Inside an optical plug, light has to pass between two dies lying flat on a circuit board and two fibres that run parallel to it. Datum: x = 0 at the fibres' end face, positive away from them; z = 0 on the board; mm.
- Dies: 0.3 square, 0.2 high, at x 1.8, y ±0.875, with fine bond wires.
- Fibres: y ±0.875, z 1.95, in an MT ferrule 6.4 x 2.5 with two 0.7 holes at 4.6 pitch.
- Wavelength 850 nm.
- A spring clip, a 0.2 strip 6.4 wide, passes over the part and must hook on its far side, pressing the ferrule home with up to 7 N.
- Room: z up to 4.4, x up to 5.7 without the clip, 9 wide.
- The part is moved to best signal with the dies lit, then fixed. Dust must stay off the dies.
- Up to 90 °C; 400,000 a year.

Light must turn 90° twice over, once for each channel, within 4.4 mm of height. One clear moulding does it. I choose polyetherimide: it passes 850 nm, stays stiff at 90 °C and has an index of 1.64.

Above the laser a lens of radius 0.256 collimates the light; its focus is 0.256/0.64 = 0.4 away, at the die's surface. A 45° face turns the beam by total reflection, which starts at 37.6°, so it needs no mirror coating. A second, equal lens focuses on the fibre 0.4 away. The photodiode's channel is the same in reverse.

The ferrule sits on two pegs, 0.7 thick and 1.2 long, moulded with the lenses so that one slide sets both. Two channels steady its sides.

The foot stands on 0.06 of glue, which leaves room to focus and seals the cavity over dies and wires. On the far side a 0.35 barb takes the clip, and two rims 6.5 apart keep it in line. The recess behind the 45° face opens upward to draw.

The part in CadQuery (millimetres):

```python
"""Lens block. Here the fibres' end face is at x = 24.6 and the board's top at z = 3.25."""

import cadquery as cq

HEIGHT = 8.55
FIT = 0.1
DRAFT_IN = 2
SNUG = 0.025
CARD_Z = 2.25
CARD_T = 1
BOARD_TOP = CARD_Z + CARD_T
FERRULE_X = 16.6
FERRULE_LENGTH = 8
FERRULE_WIDTH = 6.4
FERRULE_HEIGHT = 2.5
PEG_D, PEG_PITCH, PEG_LENGTH = 0.7, 4.6, 1.2  # the pegs' 0.002 of play is left out
BEAM_Y = 0.875
BEAM_Z = 5.2
DIE_HEIGHT = 0.2
LENS_X, LENS_LENGTH, LENS_WIDTH, LENS_TOP, LENS_WALL = FERRULE_X + FERRULE_LENGTH, 5.2, 8.6, 7.1, 0.7
LENS_GLUE, LENS_ROOM, SHROUD = 0.06, 0.7, PEG_LENGTH
MIRROR_X, MIRROR, WINDOW = LENS_X + 1.8, 0.5, (0.5, 3, 1.2)
FOCUS, INDEX = 0.4, 1.64  # air between a lens and its die or fibre; the resin at 850 nm
CLIP_T = 0.2
CLIP_R = 0.8
CLIP_WIDTH = 6.4
CLIP_SAG = 0.25
BARB, BARB_Z = 0.35, 5.6
FROM_X = (False, True, True)
ON_Z = (True, True, False)

# Turns both beams between the dies and the fibres; it stands on a bed of glue, which leaves room to focus it
middle, back, front, radius = LENS_X + LENS_LENGTH / 2, LENS_X - SHROUD, LENS_X + LENS_LENGTH, FOCUS * (INDEX - 1)
foot, rim = BOARD_TOP + LENS_GLUE, (LENS_WIDTH - CLIP_WIDTH) / 2 - FIT / 2

# Block with a barb for the clip, and two rims that keep the clip in line
lens = (
    cq.Workplane("XZ")
    .polyline([(back, foot), (front, foot), (front, BARB_Z - BARB), (front + BARB, BARB_Z),
               (front + BARB, LENS_TOP), (back, LENS_TOP)])
    .close()
    .extrude(LENS_WIDTH / 2, both=True)
    .edges("|Y").edges(">Z").edges(">X")
    .fillet(CLIP_R)
)
rims = (
    cq.Workplane(origin=(middle, 0, LENS_TOP))
    .pushPoints([(0, s * (LENS_WIDTH - rim) / 2) for s in (1, -1)])
    .box(LENS_LENGTH - 1, rim, CLIP_SAG + CLIP_T, centered=ON_Z)
)
lens = lens.union(rims)

# Two channels that carry the ferrule, room for the dies, the 45 degree mirror, and the window to the fibres
shroud = cq.Workplane(origin=(back, 0, BEAM_Z))
lens = lens.cut(shroud.box(SHROUD, FERRULE_WIDTH + 2 * SNUG, FERRULE_HEIGHT + 2 * SNUG, centered=FROM_X))
lens = lens.cut(shroud.box(SHROUD, PEG_PITCH, HEIGHT, centered=FROM_X))
room = (
    cq.Workplane(origin=(middle, 0, BOARD_TOP))
    .sketch()
    .rect(LENS_LENGTH - 2 * LENS_WALL, FERRULE_WIDTH)
    .vertices()
    .fillet(0.3)
    .finalize()
    .extrude(LENS_ROOM, taper=DRAFT_IN)
)
mirror = (
    cq.Workplane("XZ")
    .polyline([(MIRROR_X + MIRROR, BEAM_Z - MIRROR), (MIRROR_X + 1.5, BEAM_Z - MIRROR), (MIRROR_X + 1.6, LENS_TOP),
               (MIRROR_X - MIRROR - 0.1, LENS_TOP), (MIRROR_X - MIRROR, BEAM_Z + MIRROR)])
    .close()
    .extrude((WINDOW[1] + 0.4) / 2, both=True)
)
window = cq.Workplane(origin=(LENS_X, 0, BEAM_Z)).box(*WINDOW, centered=FROM_X)
lens = lens.cut(room).cut(mirror).cut(window)

# Two lenses on each beam, with the die in the focus of one and the fibre in that of the other; the ferrule's pegs
for s in (1, -1):
    for place in [(MIRROR_X, s * BEAM_Y, BOARD_TOP + DIE_HEIGHT + FOCUS + radius),
                  (LENS_X + FOCUS + radius, s * BEAM_Y, BEAM_Z)]:
        lens = lens.union(cq.Workplane(origin=place).sphere(radius))
    peg = (
        cq.Workplane("YZ", origin=(LENS_X - PEG_LENGTH, s * PEG_PITCH / 2, BEAM_Z))
        .circle(PEG_D / 2)
        .extrude(PEG_LENGTH)
        .faces("<X")
        .edges()
        .chamfer(0.1)
    )
    lens = lens.union(peg)

result = lens
```
